A module cage sits over live tracks, and its metal must not touch them. This part lies between the two and must stay on the cage in transit. Datum: x = 0 mid-width, y = 0 at the mouth.
- Cage: 43 mm wide over the side walls, 43.54 over the flanges and corner flaps outside them, rear face y 49.05. Board's front edge: y 10.
- Gripping pins, 1.2 wide at the belly, 0.8 × 0.25 at the neck: x ±21.375, y 16.3/26.3/36.3/46.3; x ±7.125, y 11.3/21.3/31.3/41.3; y 48.925, x −19 to 19 by 4.75.
- Plain pins, 0.6 × 0.25: y 34.3, x ±21.375 and −19 to 19 by 4.75.
- Connectors at x 0 and ±14.25: 11.2 wide, y 38.4 to 47.6.
- The pins' shoulders stand on it, as do the lower edges of the rear wall and, from y 34 back, of the dividers at x ±7.125. Other metal comes within 0.19 of the board.

It must meet V-0 and stand −55 to 105 °C. Yearly quantity: 200,000.

Only 0.19 is free above the board, so this is a film: flame-retardant polycarbonate, 0.05 thick, cut from the roll in one stroke. It leaves 0.14 to the nearest metal that does not stand on it.

All 36 pin holes are round and 0.95 across. That clears the 0.8 necks, but the 1.2 bellies have to be pushed through, and afterwards they keep the film on the cage without glue.

Three openings, 12.2 square with 0.5 corners, clear the connectors by 0.5 at the sides. Wider ones would thin the webs to the neighbouring pin holes, which are 0.55 now.

The film starts at y 10.1, just behind the board's edge, and stands out 0.8 past the cage's side walls and back, and still 0.53 past the corner flaps, so the edges of the walls cannot reach a track.

The part in FreeCAD (millimetres):

```python
"""Insulator."""

import FreeCAD as App
import Part
from FreeCAD import Vector

PORT_W = 14
PORT_L = 48.8
T = 0.25
PITCH = PORT_W + T
BAYS = (-PITCH, 0, PITCH)
DIVIDERS = (-PITCH / 2, PITCH / 2)
SIDE = 1.5 * PITCH + T / 2  # outer face of a side wall
CORNER = 0.15
FILM_T, FILM_OUT, FILM_FRONT, FILM_HOLE, FILM_R = 0.05, 0.8, 10.1, 0.95, 0.5
OPENING_W, OPENING = 12.2, (35.7, 47.9)  # for the SFP connector, 11.2 x 9.2 from 38.4 behind the mouth
SIDE_PINS, SIDE_EMI = [16.3 + 10 * k for k in range(4)], 34.3
DIVIDER_PINS = [11.3 + 10 * k for k in range(4)]
GROUND_PINS = [k * PITCH / 3 for k in range(-4, 5)]  # press-fit pins under the rear wall and plain ones under the floor's end fence the connectors in


def patch(u0, u1, v0, v1, r):
    """A rounded rectangle of film between its edges."""
    box = Part.makeBox(u1 - u0, v1 - v0, FILM_T, Vector(u0, v0, 0))
    upright = [e for e in box.Edges if abs(e.tangentAt(e.FirstParameter).z) > 0.9]
    return box.makeFillet(r, upright)


# The pins' eyes are wider than its holes, and keep it on.
pins = [(side * (SIDE - T / 2), y) for side in (-1, 1) for y in (*SIDE_PINS, SIDE_EMI)]
pins += [(x, y) for x in DIVIDERS for y in DIVIDER_PINS] + [(x, y) for x in GROUND_PINS for y in (SIDE_EMI, PORT_L + T / 2)]
holes = [Part.makeCylinder(FILM_HOLE / 2, FILM_T, Vector(x, y, 0)) for x, y in pins]
openings = [patch(x - OPENING_W / 2, x + OPENING_W / 2, *OPENING, FILM_R) for x in BAYS]

film = patch(-SIDE - FILM_OUT, SIDE + FILM_OUT, FILM_FRONT, PORT_L + T + FILM_OUT, CORNER)
film = film.cut(holes + openings)

result = film
Part.show(result)
```
